It insulates a coil from the iron of a motor's stator slot. Radii are from the motor's axis.

- The slot is 70 mm long. It runs from radius 21.6, where it is 4.0 mm wide, to a round bottom at 34.2, and is 7 mm at its widest. It opens inward through a 2 mm mouth.
- Wires are laid in by hand through the mouth, and bend round the slot's ends.
- A separate closing strip goes in last, inside the liner, and overlaps it by 3.5 mm.
- 325 V DC bus; about 120 °C at full load; soaked in resin afterwards.
- On a lasting overload, thermistors in the coils' end turns stop the motor at 145 °C.
- 18,000 a year.

The liner has to take little room from the copper, survive wires being pulled over it, and stand 120 °C, or up to 145 °C on a lasting overload. I use a class F (155 °C) laminate of polyester film and fleece, 0.25 mm thick. Plain PET film of that thickness has a limit of about 130 °C, so on a lasting overload it could get 15 K too hot before the thermistors trip. The laminate's margin is 35 K at full load but only 10 K at 145 °C, and the thermistors sit in the end turns, so the slot's temperature must be measured. The closing strip gets as hot as the liner, so I ask its designer for a class F material too; its thickness can stay.

It is a flat blank, cut on a steel-rule die and formed hot round a mandrel of the slot's shape, so it lies against both flanks and the round bottom. The legs run right up to the tooth tips at radius 21.6. That gives the closing strip its full 3.5 mm to overlap, and copper has no short way round the edge.

The length is 74 mm. The 2 mm that stand out at each end keep the wires off the corner of the stack where they bend.

CAD program (build123d, mm):

```python
"""Slot liner. Its legs run right up to the tooth tips."""

from math import cos, radians, sin, tan
from build123d import *

SHEETS = 140
SHEET_T = 0.5
STACK_L = SHEETS * SHEET_T
SLOTS = 18
TOOTH_W = 3.6
SLOT_TOP = 21.6
SLOT_BOTTOM = 34.2
SLOT_PITCH = 360 / SLOTS
SLOT_CENTRE = (SLOT_BOTTOM + TOOTH_W / 2) / (1 + sin(radians(SLOT_PITCH / 2)))
SLOT_R = SLOT_BOTTOM - SLOT_CENTRE
LINER_T = 0.25  # class F laminate of polyester film and fleece
LINER_OVERHANG = 2


def polar(radius, angle):
    return radius * cos(radians(angle)), radius * sin(radians(angle))


def slot_half_width(x, inset=0):
    """Half the width of a slot at x; the teeth have parallel flanks."""
    half = radians(SLOT_PITCH / 2)
    return x * tan(half) - (TOOTH_W / 2 + inset) / cos(half)


def slot_room(inset, start):
    """A round-bottomed slot on the x axis from x = start outward, less inset at its flanks and bottom."""
    x, y = polar(SLOT_R - inset, 90 + SLOT_PITCH / 2)
    with BuildSketch() as room:
        with BuildLine():
            Polyline((SLOT_CENTRE + x, y), (start, slot_half_width(start, inset)), (start, -slot_half_width(start, inset)), (SLOT_CENTRE + x, -y))
            ThreePointArc((SLOT_CENTRE + x, -y), (SLOT_BOTTOM - inset, 0), (SLOT_CENTRE + x, y))
        make_face()
    return room.sketch


with BuildPart() as liner:
    with BuildSketch():
        add(slot_room(0, SLOT_TOP))
        add(slot_room(LINER_T, SLOT_TOP - 1), mode=Mode.SUBTRACT)
    extrude(amount=STACK_L + 2 * LINER_OVERHANG)

result = liner.part
```
